A mobile robot charges by driving against a dock, and this is the bare contact in its nose that the dock's sprung pin touches. It sits in a plastic wall 15 mm thick, whose hole, measured from the front face, is 20.3 mm wide for the first 3 mm and 10.3 mm wide for the other 12 mm; behind the wall an M4 ring terminal, 1 mm thick and 13 mm across, takes the lead. It carries 3 A at 42 V in a dry lobby, is pressed with about 7 N several times a day, must meet the pin before the plastic does, and is made 300 times a year.

Brass C360 conducts well, turns cleanly and can stay bare, so the piece comes complete off a bar.

The head is 20 mm across and 4 mm thick. In a 3 mm recess it stands 1 mm proud, so the dock's pin reaches metal first, and the wide face forgives a robot that docks a little off centre. The shank is 10 mm in diameter and 12 mm long, which ends it flush with the back of the wall. The ring terminal then lies flat on brass for the current, and overlaps the plastic, so a single M4 screw both connects the lead and keeps the contact from falling out.

The thread is 8 mm deep. Its drilled hole ends almost 5 mm short of the front face, so nothing breaks through. Around the thread the shank still has 66 mm² of brass, far more than 3 A needs.

The model, in CadQuery:

```python
"""Charging contact. z = 0 is the underside of its head, 3 mm behind the wall's front face; z points out to the dock."""

import math
import cadquery as cq

PITCH = {4: 0.7}
CONTACT_D = 20
OUTER = [(10, -12, 0), (CONTACT_D, 0, 4)]
TAPPED = (4, 8)
BREAK = 0.4  # lead-in chamfer on turned edges


def tan(degrees):
    return math.tan(math.radians(degrees))


def drilled_depth(thread, depth):
    return depth + 3 * PITCH[thread]


(stem_d, low, _), (head_d, _, high) = OUTER

body = (
    cq.Workplane("XZ")
    .polyline([
        (0, low),
        (stem_d / 2 - BREAK, low),
        (stem_d / 2, low + BREAK),
        (stem_d / 2, 0),
        (head_d / 2 - BREAK, 0),
        (head_d / 2, BREAK),
        (head_d / 2, high - BREAK),
        (head_d / 2 - BREAK, high),
        (0, high),
    ])
    .close()
    .revolve(360, (0, 0), (0, 1))
)

r, core, deep = TAPPED[0] / 2, (TAPPED[0] - PITCH[TAPPED[0]]) / 2, drilled_depth(*TAPPED)
hole = (
    cq.Workplane("XZ", origin=(0, 0, low))
    .polyline([(0, 0), (r, 0), (r, TAPPED[1]), (core, TAPPED[1]), (core, deep), (0, deep + core / tan(59))])
    .close()
    .revolve(360, (0, 0), (0, 1))
)

result = body.cut(hole)
```
